Heights here are from the floor with the table at its normal setting. The leg's body runs from the top of an end plate at 65 mm to the underside of a head plate at 788 mm. Both plates are steel and are welded on.

The end plate is 62 mm square. An M20 foot screw comes up through its middle and can stand 66 mm inside the leg. The head plate is 110 mm square, with bolts on an 80 mm square and 20 mm washers that need spanner room beside the leg.

There are no braces between legs. Each leg carries 5.5 kN. When the table is dragged and a foot catches, it takes 1 kN sideways at the floor, which at the highest foot setting is 823 mm below the head plate. Keep a factor of 1.5 on yield.

It lives in a workshop with spatter and knocks. We use 2000 a year, and cost counts.

Bending at the top governs, because nothing braces the leg: 1 kN × 823 mm = 823 N m. A 60 x 60 x 3 mm square tube has a section modulus of about 11.7 cm³, so the stress is 70 MPa, or about 94 MPa at a corner if the push is diagonal. S235 allows 157 MPa. A 40 x 40 x 3 mm tube has at most 5.1 cm³ and would reach 161 MPa, so it fails.

Compression adds little: 5500 N on 661 mm² is 8 MPa.

The 54 mm opening clears the M20 screw, and the end plate shows 1 mm all round. Outside, the corners have a 6 mm radius and stand 6.6 mm clear of the washers on the diagonals.

This is a stock section, so the only work is to saw it square at 723 mm. Square ends matter because they set the leg upright between its plates. Powder coat goes on after welding.

The part in OpenSCAD (millimetres):

```openscad
// Leg tube, upright; z = 0 is its lower end, on the end plate, 65 mm above the floor.

$fn = 96;

DEPTH = 100;
HEIGHT = 895;
PLATE_T = 10;  // top plate, aprons and mounting plates
SEAT_DEPTH = 11;
HEAD_T = 8;
TUBE_W = 60;
TUBE_R = 6;
TUBE_WALL = 3;
END_T = 6;
NUT_H = 18;
DISC_T = 6;
FOOT_GAP = 35;  // disc to nut, as set
HEAD_Z = HEIGHT - DEPTH + SEAT_DEPTH - PLATE_T - HEAD_T;
NUT_Z = DISC_T + FOOT_GAP;
TUBE_Z = NUT_Z + NUT_H + END_T;
TUBE_L = HEAD_Z - TUBE_Z;

module rounded_square(w, r) {
    offset(r = r)
        square(w - 2 * r, center = true);
}

module tube() {
    linear_extrude(height = TUBE_L)
        difference() {
            rounded_square(TUBE_W, TUBE_R);
            rounded_square(TUBE_W - 2 * TUBE_WALL, TUBE_R - TUBE_WALL);
        }
}

tube();
```
